- Body of a 16 A, 230 V three-pole outlet to IEC 60309-2; 12,000 a year, six per board.
- Datum: wall face on the outlet's axis; y up, z outward.
- Wall: 44 bore, M4 screws on 60×60, next outlet 84.5 away. A 3 mm sponge gasket between is squeezed to 2.
- Three contacts on a 17.5 circle, earth lowest: 10 mm collars seat at z 5, 8.5 mm terminals end at z −20, M4 clamping screws point radially at z −14.
- Contact carrier, 52.2 across, enters from the front; three 2.9 mm screws at radius 12.5, between the contacts, hold its underside at z 44.2.
- Lid: 3 mm pin at y 37, z 26; opens 100°. Its 2.5 mm sponge seal, 57 outside, is squeezed to 1.7 at z 48.
- Locking ring of lid or plug: two 10 mm lugs, bearing at z 41 after 40°.
- Pull at most 275 N; IP67; 75 °C.

This part insulates, seals and locks, and its many small features suit injection moulding at 12,000 a year. PA6 V0 is tough and flame-retardant, which matters beside live terminals.

The 75 mm square flange has a recess 2 mm deep for the gasket. Bosses at the four screws reach the wall, so tightening can't crush the sponge further. Each screw takes 275 / 4 = 69 N.

At its mouth the barrel is 57 mm across with a 2.2 mm wall. A 1.2 mm bevel leaves a 1 mm land that presses into the lid's seal. Two outside ramps rise 1 in 8: over the lug's last 9 mm they draw the lid in by 1.1 mm, more than the seal's 0.8 mm squeeze. They overhang the flange, so the mould needs slides.

Tubes enclose the terminals and end 2 mm beyond them. A slot in each lets the clamping screw through, and the screw in it stops the contact turning. Partitions stand between the contacts. The hinge ears' 2.92 mm holes grip the pin.

The part in build123d (millimetres):

```python
"""Housing 16A 3P."""

from dataclasses import dataclass
from math import cos, hypot, radians, sin, tan
from build123d import *

GASKET_SEAT = 2
SEAL_SEAT = 1.7
DRAFT = 0.5
SLOPE = tan(radians(DRAFT))
PLAY = 0.2  # a side, between mouldings
FLANGE_T, FLANGE_R, FLANGE_RIM, FLANGE_SWELL = 5, 6, 1.2, 1.2  # the rim round the gasket
GASKET_STOP = {4: 6.3, 5: 9, 6: 10}
BARREL_WALL, BARREL_LIP = 2.2, 1.2  # the lip is bevelled to a narrow land for the seal
CARRIER_WALL, CARRIER_FACE, CARRIER_SUNK, CARRIER_KEY = 2, 3.3, 0.5, (2, 1.2)
PARTITION = 1.2
POST_WALL = 1.4
PILOT_D = 2.3
PILOT_L = 12
PILOT_WELL = (7, 32)  # room for the 6 mm pilot pin of a 63 A plug (IEC 60309-2)
TUBE_WALL, TUBE_OVER, TUBE_PLAY = 1.8, 2, 0.1  # tubes round the terminals
SHROUD_PLAY = 0.4
INSERT_PLAY = 0.8
LUG_T = 3
LUG_UNDER = 7
RAMP_OUT, RAMP_TOP, RAMP_RUN, RAMP_SLOPE, RAMP_STOP = 3, 4, (9, 7), 1 / 8, 2  # an outlet's right-hand ramps (IEC 60309-2) run so far before and past the locked lug's middle
LID_T = 2.5
LID_OPEN = 100
HINGE_OUT = 8.5
HINGE_BACK = 22
HINGE_W = 37
HINGE_EAR = 3
HINGE_EAR_R = 4
HEEL, HEEL_RIB = 6.5, 2
PIN_D = 3
PIN_GRIP = 0.08


@dataclass(frozen=True)
class Contact:
    """Sizes that go with a rated current."""
    amps: int
    pin: float
    length: float
    terminal: float
    collar: float
    bore: float
    tail: float
    screw: int
    screw_l: int
    screws_at: tuple
    section: float

    @property
    def bore_l(self):
        return self.screws_at[-1] + self.screw / 2 + 5

    def pin_d(self, earth):
        return self.pin + 2 * earth


@dataclass(frozen=True)
class Connector:
    """One size of outlet or inlet; shroud, pin circle and key to IEC 60309-2."""
    contact: Contact
    poles: int
    shroud: float
    shroud_in: float
    circle: float
    flange: tuple
    holes: tuple
    screw: int
    barrel: float
    mouth: float
    boss: float
    cutout: float
    post: float = 7
    post_at: float = 0
    turn: float = 26
    pilot_well: bool = False

    @property
    def name(self):
        return f"{self.contact.amps}A {self.poles}P"

    @property
    def angles(self):
        """Earth at six o'clock, then the phases and neutral, clockwise."""
        return [-90 - k * 360 / self.poles for k in range(self.poles)]

    @property
    def pins(self):
        return [polar(self.circle / 2, a) for a in self.angles]

    @property
    def posts(self):
        """Screws that close the connector: one between each two contacts, or one in the middle."""
        return [polar(self.post_at, a + 180) for a in self.angles] if self.post_at else [(0, 0)]

    @property
    def fixings(self):
        return [(i * self.holes[0] / 2, j * self.holes[1] / 2) for i in (-1, 1) for j in (-1, 1)]

    @property
    def hinge(self):
        return self.barrel + HINGE_OUT, self.mouth - HINGE_BACK

    @property
    def face(self):
        return self.mouth - CARRIER_SUNK

    @property
    def screw_seat(self):
        """The carrier's screws lie flush in its face, or in the floor of the pilot pin's well."""
        return self.face - PILOT_WELL[1] * self.pilot_well

    @property
    def groove(self):
        """Inner and outer radius of the groove for the plug's shroud, at its floor."""
        return self.shroud_in / 2 - INSERT_PLAY, self.shroud / 2 + SHROUD_PLAY

    @property
    def plate(self):
        """Underside and top of the shut lid's plate."""
        return self.mouth + SEAL_SEAT, self.mouth + SEAL_SEAT + LID_T


A16 = Contact(16, pin=5, length=37, terminal=8.5, collar=10, bore=3.5, tail=20, screw=4, screw_l=5, screws_at=(6,), section=2.5)
A125 = Contact(125, pin=10, length=71, terminal=18, collar=20, bore=9.5, tail=25, screw=8, screw_l=8, screws_at=(6.5, 16), section=35)
CEE16 = Connector(A16, 3, 43.5, 37.9, 17.5, flange=(75, 75), holes=(60, 60), screw=4, barrel=28.5, mouth=48, boss=43, cutout=44, post=6, post_at=12.5, turn=40)
INLET = Connector(A125, 5, 81.5, 72.5, 42.5, flange=(134, 134), holes=(104, 104), screw=6, barrel=50, mouth=35, boss=0, cutout=80, post=6.5, post_at=32)
INLET_FLANGE_R = 12
CLEAR = {2.9: 3.2, 4: 4.5, 5: 5.5, 6: 6.6}


def polar(r, angle):
    return r * cos(radians(angle)), r * sin(radians(angle))


def outline(plane, *points):
    """A closed outline of straight lines on a plane."""
    with BuildSketch(plane) as sketch:
        with BuildLine():
            Polyline(*points, close=True)
        make_face()
    return sketch.sketch


def level(z):
    return Plane.XY.offset(z)


def edges_at(part, axis, value):
    """The edges that lie wholly in one plane across the axis."""
    return [e for e in part.edges() if all(abs((e @ t).dot(axis.direction) - value) < 1e-3 for t in (0, 0.3, 1))]


UP = (Align.CENTER, Align.CENTER, Align.MIN)


def flute_r(c):
    """Radius of the flutes that let a flange screw's head pass the barrel."""
    return c.screw + 0.4


def is_fluted(c):
    return hypot(*c.holes) / 2 - flute_r(c) < c.barrel


def barrel_form(c, wall):
    """The barrel's outside, or with wall its inside; the flutes stand in from either."""
    high = c.mouth - FLANGE_T
    lean = high * SLOPE * (-1 if wall else 1)
    with BuildPart() as form:
        with Locations((0, 0, FLANGE_T)):
            Cone(c.barrel - wall + lean, c.barrel - wall, high, align=UP)
            if is_fluted(c):
                with Locations(*c.fixings):
                    Cone(flute_r(c) + wall + (abs(lean) - lean), flute_r(c) + wall + abs(lean), high, align=UP, mode=Mode.SUBTRACT)
    return form.part


def flange_outline(c, inset, z=0):
    """The square flange; it swells round a barrel that is wider than it."""
    with BuildSketch(level(z)) as sketch:
        RectangleRounded(c.flange[0] - 2 * inset, c.flange[1] - 2 * inset, (INLET_FLANGE_R if c is INLET else FLANGE_R) - inset)
        if c.barrel + FLANGE_SWELL > c.flange[0] / 2:
            Circle(c.barrel + FLANGE_SWELL - inset)
    return sketch.sketch


def flange_form(c, inset, high):
    with BuildPart() as form:
        extrude(flange_outline(c, inset), high)
        draft(form.faces().filter_by(Plane.XY, reverse=True), Plane.XY, 1)
    return form.part


def peg(d, tip, root):
    """A round boss or cored hole along z: d across at the height tip, and wider by the draft toward the height root."""
    with BuildPart() as part:
        revolve(outline(Plane.XZ, (0, root), (d / 2 + abs(tip - root) * SLOPE, root), (d / 2, tip), (0, tip)), Axis.Z)
    return part.part


def web(profile, thick, *places):
    """Webs of that side profile at the places along x; the draft thins them toward +y."""
    box = profile.bounding_box()
    with BuildPart() as part:
        extrude(profile, HINGE_W, both=True)
        with BuildSketch():
            with Locations(*[(x, box.min.Y) for x in places]):
                Trapezoid(thick, box.size.Y + 1, 90 - DRAFT, align=(Align.CENTER, Align.MIN))
        extrude(amount=box.max.Z + 1, mode=Mode.INTERSECT)
    return part.part


def hinge_ears(c):
    """Two ears for the lid's pin, and between them the rib that stops the lid's heel."""
    hy, hz = c.hinge
    reach = hy + 1 - (c.barrel**2 - (HINGE_W / 2) ** 2) ** 0.5
    with BuildSketch(Plane.YZ) as cheek:
        with BuildLine():
            eye = CenterArc(c.hinge, HINGE_EAR_R, -45, 134)
            low = PolarLine(eye @ 0, reach * 2**0.5 + HINGE_EAR_R, 225)
            high = PolarLine(eye @ 1, reach, 179)
            Line(low @ 1, high @ 1)
        make_face()
        with Locations(c.hinge):
            Circle((PIN_D - PIN_GRIP) / 2, mode=Mode.SUBTRACT)
    heel, root = Vector(c.hinge) + polar(HEEL, -LID_OPEN), c.barrel - 1
    rib = outline(Plane.YZ, (root, heel.Y - 14), (heel.X, heel.Y - 1.5), (heel.X, heel.Y + 1), (root, heel.Y + 1.5))
    with BuildPart() as part:
        add(web(cheek.sketch, HINGE_EAR, (HINGE_EAR - HINGE_W) / 2, (HINGE_W - HINGE_EAR) / 2))
        add(web(rib, HEEL_RIB, 0))
    return part.part


def terminal_tubes(c, root):
    """A tube round each terminal, from the underside of the floor."""
    t = c.contact
    with BuildPart() as part:
        with Locations(*c.pins):
            add(peg(t.terminal + 2 * (TUBE_PLAY + TUBE_WALL), -t.tail - TUBE_OVER, root))
    return part.part


def terminal_rooms(c, floor):
    """The tubes' bores, and the slots in which the clamping screws keep the contacts from turning."""
    t = c.contact
    end = -t.tail - TUBE_OVER
    with BuildPart() as part:
        with Locations(*c.pins):
            add(peg(t.terminal + 2 * TUBE_PLAY, floor, end))
        with BuildSketch(level(end)):
            with PolarLocations(c.circle / 2 + t.terminal / 2, c.poles, -90):
                Rectangle(4 * TUBE_WALL, t.screw + 1)
        extrude(amount=TUBE_OVER + t.screws_at[-1] + (t.screw + 1) / 2, taper=DRAFT)
    return part.part


def ramp_face(c, along):
    """A point of the face on which ramp and lug bear, that far from the locked lug's middle toward the ramp's entry."""
    return along, c.mouth - LUG_UNDER + along * RAMP_SLOPE


def bayonet_ramp(c):
    """A ramp at +x that draws in the ring of a plug or of the lid, and the stop at its deep end."""
    entry, end = ramp_face(c, RAMP_RUN[0]), ramp_face(c, -RAMP_RUN[1])
    top, back, foot = c.mouth - RAMP_TOP, end[0] - RAMP_STOP, end[1] - LUG_T
    with BuildPart() as part:
        extrude(outline(Plane.YZ.offset(c.barrel / 2), (entry[0], top), entry, end, (end[0], foot), (back, foot), (back, top)), c.barrel, dir=(1, 0, 0))
        Cylinder(c.barrel + RAMP_OUT, top, align=UP, mode=Mode.INTERSECT)
    return part.part


def pilot_tube(c, play=0):
    """The outside of the pilot pin's well, under the carrier's face."""
    return peg(PILOT_WELL[0] + 2 * (CARRIER_WALL + play), c.screw_seat - CARRIER_FACE, c.face - CARRIER_FACE)


c = CEE16

deck, post_top = c.face - CARRIER_FACE, c.screw_seat - CARRIER_FACE
reach = c.post_at or c.groove[0] - CARRIER_WALL - PLAY
with BuildPart() as part:
    add(flange_form(c, 0, FLANGE_T))
    add(flange_form(c, FLANGE_RIM, GASKET_SEAT), mode=Mode.SUBTRACT)
    add(barrel_form(c, 0))
    chamfer(edges_at(part, Axis.Z, c.mouth), BARREL_LIP)
    add(hinge_ears(c))
    with PolarLocations(0, 2, -c.turn):
        add(bayonet_ramp(c))
    add(barrel_form(c, BARREL_WALL), mode=Mode.SUBTRACT)
    # A key that sets the carrier's keyway at six o'clock
    with BuildSketch(level(FLANGE_T)):
        lean = 2 * (c.face - FLANGE_T) * SLOPE
        with Locations((0, c.barrel - BARREL_WALL)):
            Rectangle(CARRIER_KEY[0] + lean, 2 * CARRIER_KEY[1] + lean)
    extrude(amount=c.face - FLANGE_T, taper=DRAFT)
    # Partitions between the contacts, and hollow posts for the carrier's screws
    with BuildSketch(level(FLANGE_T)):
        with PolarLocations(reach / 2, c.poles, 90):
            Rectangle(reach, PARTITION + 2 * (deck - FLANGE_T) * SLOPE)
    extrude(amount=deck - FLANGE_T, taper=DRAFT)
    if c.pilot_well:
        add(pilot_tube(c, PLAY), mode=Mode.SUBTRACT)
    with Locations(*c.posts):
        add(peg(c.post, post_top, FLANGE_T))
        add(peg(c.post - 2 * POST_WALL, post_top - PILOT_L, 0), mode=Mode.SUBTRACT)
        add(peg(PILOT_D - PILOT_L * SLOPE, post_top - PILOT_L, post_top), mode=Mode.SUBTRACT)
    add(terminal_tubes(c, GASKET_SEAT))
    add(terminal_rooms(c, FLANGE_T), mode=Mode.SUBTRACT)
    with Locations(*c.fixings):
        add(peg(GASKET_STOP[c.screw], 0, GASKET_SEAT))
        Cylinder(CLEAR[c.screw] / 2, FLANGE_T, align=UP, mode=Mode.SUBTRACT)

result = part.part
```
